A hydraulic cylinder lifts the planting unit of a rice transplanter, and each of its two end pins is held on both sides of the cylinder's eye. This part holds the threaded end of one pin: an M16 thread passes through it, the pin's 20 mm shoulder bears on its inner face, and an M16 lock nut, 24 mm across flats, clamps the outer face 10 mm away. The pin axis lies 35 mm from the flat face of a steel box beam, 60 mm high with 5 mm corner radii, that carries the part; the eye beside it has a radius of 21 mm. At full pressure the part takes 15 kN, in any direction from straight toward the beam to square across. It works in mud and water, and 400 are needed a year.

The worst pull is square across, because it bends the lug at the beam: 15 kN x 35 mm = 525 N m. A plate 10 mm thick and 44 mm wide has a section modulus of 10 x 44² / 6 = 3,227 mm³, so the root sees 163 MPa. S355 leaves a factor of about two; S235 would leave 1.4. The 44 mm width also fits on the 50 mm flat of the beam, with room for the weld.

The lug is laser-cut flat and needs no bending. Its hole is 16.3 mm, so the M16 thread passes but the 20 mm shoulder can't, and the nut clamps the pin solidly. The nose reaches 24 mm past the hole's centre and has 20 mm corner radii. That leaves 15.8 mm of metal beyond the hole and a full seat for the nut.

The part in build123d (millimetres):

```python
"""Cylinder nut lug."""

import math
from build123d import *

ADD = Mode.ADD
CUT = Mode.SUBTRACT


def sin(a):
    return math.sin(math.radians(a))


def tan(a):
    return math.tan(math.radians(a))


LUG_REACH = 35


def rounded(corners, radii, closed):
    """Lines and arcs through corner points."""
    points, edges, ends = [Vector(c) for c in corners], [], []
    for k, (p, r) in enumerate(zip(points, radii)):
        if not r or not closed and k in (0, len(points) - 1):
            ends.append((p, None, p))
            continue
        a, b = (points[k - 1] - p).normalized(), (points[(k + 1) % len(points)] - p).normalized()
        half = a.get_angle(b) / 2
        ends.append((p + a * (r / tan(half)), p + (a + b).normalized() * (r / sin(half) - r), p + b * (r / tan(half))))
    for k, (first, middle, last) in enumerate(ends):
        if middle is not None:
            edges.append(Edge.make_three_point_arc(first, middle, last))
        ahead = ends[(k + 1) % len(ends)][0]
        if (closed or k < len(ends) - 1) and (ahead - last).length > 1e-6:
            edges.append(Edge.make_line(last, ahead))
    return edges


def outline(corners, r=0):
    """A sketch through (x, y) or (x, y, radius) corners."""
    return Face(Wire(rounded([c[:2] for c in corners], [c[2] if len(c) > 2 else r for c in corners], True)))


def slab(sketch, z0, z1, on=Plane.XY, mode=ADD):
    extrude(on.offset(z0) * sketch, z1 - z0, dir=on.z_dir, mode=mode)


def turn(profile, spots=((0, 0),), on=Plane.XY, mode=ADD):
    """Revolves (radius, z) corners about each spot."""
    solid = Solid.revolve(Plane.XZ * outline(profile), 360, Axis.Z)
    add([on.location * Pos(x, y) * solid for x, y in spots], mode=mode)


def rod(d, z0, z1, spots=((0, 0),), on=Plane.XY, mode=ADD):
    turn([(0, z0), (d / 2, z0), (d / 2, z1), (0, z1)], spots, on, mode)


def bore(d, z0, z1, spots=((0, 0),), on=Plane.XY):
    rod(d, z0, z1, spots, on, CUT)


def plate(sketch, t, *holes):
    """holes: (diameter, spots), or the sketch of a cut-out."""
    with BuildPart() as part:
        slab(sketch, 0, t)
        for hole in holes:
            if isinstance(hole, Face):
                slab(hole, 0, t, mode=CUT)
            else:
                bore(hole[0], 0, t, hole[1])
    return part.part


hole = 16.3

result = plate(outline([(-LUG_REACH, -22, 1), (24, -22), (24, 22), (-LUG_REACH, 22, 1)], 20), 10, (hole, [(0, 0)]))
```
